- Fixes a spray nozzle's hanging rod to the underside of a drone's motor pod.
- Datum: the lid's lower face, on the rod's axis.
- Lid: 2 mm thick, with an 8 mm hole at the centre and two 3.4 mm holes, 12 mm either side of it. M3 x 8 screws come through from inside the pod.
- Rod: a tube, 16 mm outside and 13 mm inside. A slot in its wall begins 33 mm from its upper end and must stay open.
- The nozzle's tip hangs 237 mm below the datum.
- Load: 20 N sideways at the tip, when it catches in the crop.
- Wet with spray chemicals.
- 600 a year.

A 20 N pull at 237 mm gives 4.7 N m at the lid. A flange of 32 mm diameter puts its edge 16 mm from the line of the screws. Pulled across that line, the two screws share about 300 N; pulled along it, one takes about 170 N. M3 threads in 5 mm of 6061 carry either easily.

The part is round apart from its two threads, so it is turned in one chucking and then drilled and tapped in a jig. The screws stand 12 mm out and clear the rod's wall by 2.5 mm.

The rod is epoxied over a spigot, 12.8 mm in diameter, which leaves 0.1 mm all round for glue. Gripping the rod from inside keeps the joint no wider than the rod. The spigot is 18 mm long, more than its diameter, so the glue resists tilting, and it ends 15 mm short of the hose slot. An 8 mm bore runs through, in line with the lid's hole. Tumbling and anodising finish it.

CAD program (FreeCAD, mm):

```python
"""Nozzle flange, drawn upside down: z = 0 lies on the lid's lower face, and z points down the rod."""

import FreeCAD as App
import Part
from FreeCAD import Vector

GLUE_PLAY = 0.2
M3 = 3
LEAD_IN = 0.5
FLANGE_D, FLANGE_T, FLANGE_SCREW_Y, SPIGOT_L, SPIGOT_BORE = 32, 5, 12, 18, 8
ROD_BORE = 13
SIDES = (1, -1)


def lathed(*points):
    """A half section (radius, z) to revolve about Z."""
    corners = [Vector(r, 0, z) for r, z in points]
    return Part.Face(Part.makePolygon(corners + corners[:1]))


FLANGE_SCREWS = [(0, s * FLANGE_SCREW_Y) for s in SIDES]

spigot, end = (ROD_BORE - GLUE_PLAY) / 2, FLANGE_T + SPIGOT_L
section = lathed((SPIGOT_BORE / 2, 0), (FLANGE_D / 2, 0), (FLANGE_D / 2, FLANGE_T - LEAD_IN), (FLANGE_D / 2 - LEAD_IN, FLANGE_T), (spigot, FLANGE_T),
                 (spigot, end - LEAD_IN), (spigot - LEAD_IN, end), (SPIGOT_BORE / 2, end))
part = section.revolve(Vector(0, 0, 0), Vector(0, 0, 1), 360)
for x, y in FLANGE_SCREWS:
    part = part.cut(Part.makeCylinder(M3 / 2, FLANGE_T + 2, Vector(x, y, -1)))

result = part
Part.show(result)
```
